- Upper cover for the electronics in a drone's nose; sheds rain and spray.
- Datum: floor under the drone's centre; x across, y aft, z up.
- Tray below: rim at z 499 through (±91, −443), (±161, −402), (±173, −334), (±205, −313). Its tongue, 1 mm thick and 3 high, stands 1.4 mm inside that line. A camera hood, open to the front, rises from it to z 507, x ±52.
- Chassis top: z 531. Two side beams, x ±175 to ±205, run aft from y −303, and a crossbeam joins them from y −258 to −228. A plate on top, to z 534, reaches forward to y −328 and has 16 mm holes at (±124, −287).
- Tank: from y −235 aft, its front corners cut off from (±111, −235) to (±205, −123).
- Load cell, 16 mm wide, top z 541, crosses the rear edge at x 0.
- Inside: controller to z 556 at (0, −300); two satellite antennas, 26 mm across, to z 593 at (±163, −302), which need a view of the sky.
- Screw points: on the tray (±129, −409) and (±124, −287) at z 499, and (0, −434) at z 516, over the hood; on the chassis (±193, −296) at z 531.
- Sun, 0 to 40 °C; 2,000 a year.

The antennas rule out metal, and years of sun point to ASA. Thermoforming would suit 2,000 a year, but not the screw wells and the stepped rim inside, so it is injection moulded with a 2.4 mm wall.

The antennas need the most height. Each gets its own 40 mm post up to z 603, with over 6 mm above the antenna. The side decks stay low, and an arched crown covers the controller.

At the seam the rim is thinned to 1.25 mm, so it laps outside the tray's tongue with 0.15 mm to spare; water running down drips off outside. The rim steps up over the chassis, and gaps open the camera hood to the front and clear the load cell.

Seven tapered wells take the screws from above: five to the tray and two to the chassis. The side walls have 1° of draft, the antenna posts 2° and the wells 0.5°, and the main inside corners are rounded.

The model, in build123d:

```python
"""Nose cover."""

import functools
from math import radians, tan
from build123d import *

SIDES = (-1, 1)
SHUT_OFF = 3
CLEAR = {3: 3.4, 4: 4.5, 5: 5.5, 6: 6.4}  # clearance holes, ISO 273
BEAM_H = 60
BEAM_Z = 501
FRAME_Y = 303
TOP = BEAM_Z + BEAM_H / 2
TANK_SEAT = 546
WALL, SEAM_Z = 2.4, 499
LAP_H, LAP_T = 3, 1  # each tray's tongue stands inside its cover's rim
NOSE_PLAN = ((0, -445), (91, -443), (161, -402), (173, -334), (204.7, -313), (204.7, -190), (166, -178), (116, -238))
NOSE_DECK = (((205, -320, 544), (0.2, 0, 1)), ((205, -320, 544), (0.2, -0.15, 1)))
NOSE_STEP, NOSE_STEP_H = ((126, -470), (147, -323), (157, -319), (166, -150)), 11
NOSE_CROWN = ((-225, 604), (-335, 595), (-455, 559))  # y, z along its edges
NOSE_FLANK, CROWN_DISH = ((116, -242, 603), (1, -0.16, 0.18)), 3
POST_AT, POST_D, POST_TOP, POST_DISH = (165, -300), 40, 603, 1
NOSE_BLEND = 1
INSIDE_R = 1.2
HOOD, HOOD_BACK = ((58, 440), (55.5, 492), (43, 505)), -393
HOOD_WELL = ((0, -434), 516)
NOSE_WELLS = ((-129, -409), (129, -409), (-124, -287), (124, -287))
REAR_PLAN = ((122, 380), (198, 341), (204.7, 306), (204.7, 230), (140, 230), (140, 246))
POCKET_FLOOR = 544
REAR_WELLS = ((-85, 366), (85, 366), (-150, 350), (150, 350))
COVER_SCREW = (193, 296)
PLUG_Y = 277
PLUG_HEAD = (68, 22)
PLUG_KERB = 2


def both_sides(half):
    """The whole outline from its +x half."""
    return [*half, *((-x, y) for x, y in reversed(half) if x)]


def oblong(x0, x1, y0, y1):
    return [(x0, y0), (x1, y0), (x1, y1), (x0, y1)]


def inset(outline, by):
    """The outline with every edge moved inward."""
    points = [Vector(p) for p in outline]
    turn = 1 if sum(a.cross(b).Z for a, b in zip(points, points[1:] + points[:1])) > 0 else -1
    inward = [Vector(0, 0, turn).cross(b - a).normalized() for a, b in zip(points, points[1:] + points[:1])]
    return [p + (inward[k - 1] + inward[k]) * (by / (1 + inward[k - 1].dot(inward[k]))) for k, p in enumerate(points)]


def between(first, second):
    """The flat-sided solid between two outlines with parallel edges."""
    walls = [(first[k - 1], first[k], second[k], second[k - 1]) for k in range(len(first))]
    return Solid(Shell([Face(Wire.make_polygon(corners)) for corners in (first, second, *walls)])).fix()


def prism(outline, start, end, draft=0.0, wall=0.0, on=Plane.XY):
    """The outline, less a wall, drawn from one height to another; draft narrows it on the way."""
    lean = abs(end - start) * tan(radians(draft))
    return between(*([on.from_local_coords((p.X, p.Y, z)) for p in inset(outline, by)] for z, by in ((start, wall), (end, wall + lean))))


def peg(at, way, d, length, draft=0.0):
    """A pin, boss or hole from a point along a direction; draft narrows it on the way."""
    plane = Plane(origin=at, z_dir=way)
    if draft:
        return Solid.make_cone(d / 2, d / 2 - length * tan(radians(draft)), length, plane)
    return Solid.make_cylinder(d / 2, length, plane)


def turned(profile, on=Plane.XY):
    """A profile of (radius, height) revolved about the plane's normal."""
    return on * Solid.revolve(Face(Wire.make_polygon([(r, 0, z) for r, z in profile])), 360, Axis.Z)


def faceted(facets, wall=0.0, solid=None):
    """What lies behind all the facets and their mirror images, less a wall."""
    solid = solid or prism(oblong(-260, 260, -520, 450), 100, 760)
    for (x, y, z), (i, j, k) in facets:
        for side in SIDES if i else (1,):
            solid = solid.split(Plane(origin=(side * x, y, z), z_dir=(side * i, j, k)).offset(-wall), Keep.BOTTOM)
    return solid


UP = Vector(0, 0, 1)
DOWN = Vector(0, 0, -1)
ACROSS = Vector(1, 0, 0)


def vault(line, wall, dish=0.0):
    """All that lies under an arched roof through three (y, z) points; dish hollows it across."""
    sections = []
    for y, z in line:
        ends = [Vector(s * 170, y, z + dish - wall) for s in SIDES]
        roof = Edge.make_three_point_arc(ends[0], (0, y, z - dish - wall), ends[1]) if dish else Edge.make_line(*ends)
        sections.append(Wire([roof, *Wire.make_polygon([ends[1], (170, y, 480), (-170, y, 480), ends[0]], close=False).edges()]))
    return Solid.make_loft(sections)


def creases(solid, above=SEAM_Z):
    """The edges above a height at which two faces meet at more than 20 degrees."""
    normals = {}
    for face in solid.faces():
        for edge in face.edges():
            normals.setdefault(edge, []).append(face.normal_at(edge.position_at(0.5)))
    return [edge for edge, both in normals.items() if both[0].get_angle(both[-1]) > 20 and edge.bounding_box().min.Z > above + 1]


def antenna_post(side, wall):
    """With a dished top; outside, it is blended into the deck."""
    r, high, at = POST_D / 2 - wall, 66, (side * POST_AT[0], POST_AT[1], POST_TOP - wall)
    post = turned([(0, -POST_DISH), (r, 0), (r + high * tan(radians(2)), -high), (0, -high)], Plane(origin=at, x_dir=ACROSS * -side, z_dir=UP))
    if wall:
        return post.fillet(INSIDE_R, post.edges().filter_by(GeomType.CIRCLE).sort_by(Axis.Z)[-1:])
    post = post.fuse(faceted(NOSE_DECK))
    return post.fillet(1.5, [e for e in creases(post) if e.geom_type != GeomType.LINE]) & peg(at, DOWN, POST_D + 10, high - 2)


@functools.cache
def nose_body(wall=0.0):
    """The nose above the seam: side decks, a step, the arched crown and two antenna posts."""
    plan, middle = prism(both_sides(NOSE_PLAN), SEAM_Z, 640, 1, wall), prism(oblong(-84, 84, -500, -100), 520, 700)
    step = faceted(NOSE_DECK, wall - NOSE_STEP_H, prism(both_sides(NOSE_STEP), 530, 620, 3, wall - 1)) & plan
    deck, crown = faceted(NOSE_DECK, wall) & plan, faceted([NOSE_FLANK], wall, vault(NOSE_CROWN, wall, CROWN_DISH)) & plan
    if wall == WALL:
        deck, crown = deck.fillet(INSIDE_R, creases(deck)), crown.fillet(INSIDE_R, crown.faces().sort_by(Axis.Z)[-1].edges())
    with BuildPart() as body:
        add([deck - middle, step - middle, crown])
        if not wall:
            fillet(creases(body.part), NOSE_BLEND)
        add([antenna_post(s, wall) for s in SIDES])
    return body.part


def well_seat(floor):
    """The height on which a cover screw's head bears."""
    return floor + (4 if floor == TOP else 3)


def well(at, floor, inside):
    """A screw's well from its floor up: the boss round it, or the room in it with the screw's hole."""
    if inside:
        return peg((*at, well_seat(floor)), UP, 6.2, 110, -0.5).fuse(peg((*at, floor), UP, CLEAR[3], 5))
    return peg((*at, floor), UP, 9.4, 110, -0.5)


def cover_wells(end):
    on_tray = [(at, SEAM_Z) for at in REAR_WELLS] if end > 0 else [*((at, SEAM_Z) for at in NOSE_WELLS), HOOD_WELL]
    return on_tray + [((s * COVER_SCREW[0], end * COVER_SCREW[1]), TOP) for s in SIDES]


def chassis_room(end):
    """Where a cover's rim steps up over the beams."""
    return prism(oblong(-230, 230, *sorted((end * 100, end * (FRAME_Y + 2.2)))), SEAM_Z - 1, TOP + 0.3, SHUT_OFF)


def hood(wall=0.0):
    """The camera's recess in the chin."""
    shape = prism(both_sides(HOOD), 380, 470, wall=-wall, on=Plane.XZ)
    return shape.split(Plane(origin=(0, HOOD_BACK + wall, 455), z_dir=(0, 1, 0.12)), Keep.BOTTOM)


def round_plug(by):
    w, d = (size / 2 + by for size in PLUG_HEAD)
    return oblong(-w, w, PLUG_Y - d, PLUG_Y + d)


def lap(end, wall, high):
    """What lies so far inside the seam's outline, from the seam up."""
    return prism(tray_plan(end), SEAM_Z, SEAM_Z + high, 1, wall)


def cover_notches(end):
    """In the nose, where end is -1, the gaps over the camera and the load cell; the other branch serves a rear cover only."""
    if end > 0:
        return [prism(round_plug(1), POCKET_FLOOR - WALL - 1, POCKET_FLOOR + PLUG_KERB + 1, 3)]
    return [hood(), prism(oblong(-17, 17, -250, -225), TOP - 1, TANK_SEAT, 3)]


def tray_plan(end):
    return both_sides((*(REAR_PLAN[:3] if end > 0 else NOSE_PLAN[:5]), (204.7, end * 200)))


body = nose_body
end = -1

with BuildPart() as shell:
    add(body())
    if end > 0:
        add(prism(round_plug(3), POCKET_FLOOR, POCKET_FLOOR + PLUG_KERB, 3))
    add([body(WALL), chassis_room(end), lap(end, WALL - LAP_T - 0.15, LAP_H + 0.3), *cover_notches(end)], mode=Mode.SUBTRACT)
    add([well(at, floor, False) & body(WALL / 2) for at, floor in cover_wells(end)])
    add([well(at, floor, True) for at, floor in cover_wells(end)], mode=Mode.SUBTRACT)

result = shell.part
```
